- Is the fingernail of a bench hand's digit, and also keeps the digit's silicone skin from slipping off.
- Datum: the digit's axis and the centre of a hole in its back.
- The skin has a 3 mm hole there. The nylon core below has one of 3.2 mm, whose floor is 2 mm behind the axis; the core's surface is about 4 mm behind it.
- The skin's bed for the nail is part of a cylinder of 5 mm radius, about a line 0.5 mm behind the axis.
- The digit is about 13 mm wide here, and ends 8 to 10 mm ahead of the hole, depending on the digit. The nail should stand out a little on each.
- The same nail serves all five digits: 25 a year.
- Visible from close by; the skin is changed now and then.

One shape for five digits means that its front must clear the longest of them. It reaches 11.5 mm ahead of the hole, so it stands out by 1.5 to 3.5 mm. With 3.5 mm behind the hole it is 15 mm long, and at 10 mm wide it leaves skin on both sides.

The plate is 1 mm thick and curved: 5 mm radius inside, to lie on its bed, and 6 mm outside. The corners are rounded by 4 mm at the root and 4.5 mm at the front.

A 3 mm peg below it passes through the skin into the core and ends 2.2 mm behind the axis, 0.2 mm off the hole's floor. About 1.8 mm of it sits in the core, where it is glued. The skin is then buttoned round the peg and can be stretched over the nail.

It is printed in resin, which gives a smooth face. It stands on its root, so no support marks show.

The model, in CadQuery:

```python
"""Nail."""

import cadquery as cq

NAIL_W, NAIL_L, NAIL_T, NAIL_R, NAIL_Z, NAIL_ROOT_R, NAIL_EDGE_R = 10, 15, 1, 6, -0.5, 4, 4.5
NAIL_PEG_D, NAIL_PEG_AT, NAIL_PEG_END = 3, 3.5, -2.2  # the peg keeps the cover on; to come off, it is unbuttoned over the nail

shell = (
    cq.Workplane("XZ", origin=(0, 0, NAIL_Z))
    .circle(NAIL_R)
    .circle(NAIL_R - NAIL_T)
    .extrude(NAIL_L, both=True)
)
peg = (
    cq.Workplane("XY", origin=(0, 0, NAIL_PEG_END))
    .circle(NAIL_PEG_D / 2)
    .extrude(-(NAIL_PEG_END - NAIL_Z + NAIL_R - NAIL_T / 2))
)

nail = (
    cq.Workplane("XY", origin=(0, NAIL_L / 2 - NAIL_PEG_AT, NAIL_Z - NAIL_R / 2))
    .rect(NAIL_W, NAIL_L)
    .extrude(-NAIL_R)
    .edges("|Z").edges("<Y").fillet(NAIL_ROOT_R)
    .edges("|Z").edges(">Y").fillet(NAIL_EDGE_R)
    .intersect(shell)
    .union(peg)
)

result = nail
```
